- Takes power from a mower's engine to its alternator; 400 a year.
- Datum: the crankshaft's shoulder, measured downward.
- Shaft: 25 mm, with an 8 × 7 mm key sunk 4 mm. The part is clamped between the shoulder, which is 30 mm across, and a 45 mm blade adapter whose top face is 30 mm below.
- Belt: SPZ section, its middle 19 mm below the shoulder.
- The alternator's pulley has a 75 mm pitch diameter (79 mm outside). It should turn at 4,400 rpm with the engine at 3,000.
- Power: about 1.9 kW. The clamping force of the blade's M10 bolt also passes through the part.
- Room: 95 mm radius, and from 3 mm above the shoulder to 45 mm below it.
- Dust and chaff; runs whenever the engine runs.

The speeds ask for 75 × 4,400 / 3,000 = 110 mm pitch diameter, which is 114 mm outside for an SPZ belt. At that size the standard groove has a 38° angle. I cut it 11 mm deep and 9.7 mm wide at the top, in a 16 mm rim that leaves lips of about 3 mm.

The hub does a second job as a distance piece under the blade bolt. It is 30 mm long to fill the space between shoulder and adapter, and 45 mm across to match the adapter's face. Over the keyway 6.7 mm of steel remains. The groove sits off-centre on the hub, 19 mm from the top, to meet the belt.

C45 bar takes the clamping and the key without wear. Groove and bore are turned in one chucking so that the belt runs true at 3,000 rpm. The keyway is then broached, and 0.8 mm chamfers lead the shaft in.

The model, in CadQuery:

```python
"""Engine pulley. z points up; zero is the middle of the belt's groove, 19 below the crankshaft's shoulder. BELT_Z and SHOULDER_Z are heights above the ground with the mower's deck raised."""

from math import radians, tan
import cadquery as cq

SHAFT_D = 25
KEY_W = 8
KEYWAY_TO = 15.8
BELT_Z = 266
PULLEY_D = 114
PULLEY_W = 16
PULLEY_L = 30
PULLEY_HUB_D = 45
GROOVE_TOP = 9.7
GROOVE_DEPTH = 11
GROOVE_ANGLE = 38
SHOULDER_Z = 285


def lead_in(d, z, way):
    """A 0.8 chamfer at the mouth of a bore; way is the direction in which it opens."""
    return (
        cq.Workplane("XZ")
        .polyline([(0, z), (d / 2 + 0.8, z), (d / 2, z - way * 0.8), (0, z - way * 0.8)])
        .close()
        .revolve(360, (0, 0), (0, 1))
    )


def groove(d):
    """An SPZ groove about z = 0, from its lower lip to its upper."""
    r, top = d / 2, GROOVE_TOP / 2
    root = top - GROOVE_DEPTH * tan(radians(GROOVE_ANGLE / 2))
    return [(r, -top), (r - GROOVE_DEPTH, -root), (r - GROOVE_DEPTH, root), (r, top)]


PULLEY_TOP = SHOULDER_Z - BELT_Z
PULLEY_FOOT = PULLEY_TOP - PULLEY_L

r, hub_r, w = PULLEY_D / 2, PULLEY_HUB_D / 2, PULLEY_W / 2
profile = [
    (0, PULLEY_FOOT), (hub_r, PULLEY_FOOT), (hub_r, -w), (r, -w),
    *groove(PULLEY_D),
    (r, w), (hub_r, w), (hub_r, PULLEY_TOP), (0, PULLEY_TOP),
]

bore = cq.Workplane("XY", origin=(0, 0, PULLEY_FOOT)).circle(SHAFT_D / 2).extrude(PULLEY_L)
keyway = cq.Workplane("XY", origin=(0, 0, PULLEY_FOOT)).box(KEYWAY_TO, KEY_W, PULLEY_L, centered=(False, True, False))

result = (
    cq.Workplane("XZ")
    .polyline(profile)
    .close()
    .revolve(360, (0, 0), (0, 1))
    .cut(bore)
    .cut(keyway)
    .cut(lead_in(SHAFT_D, PULLEY_FOOT, -1))
    .cut(lead_in(SHAFT_D, PULLEY_TOP, 1))
)
```
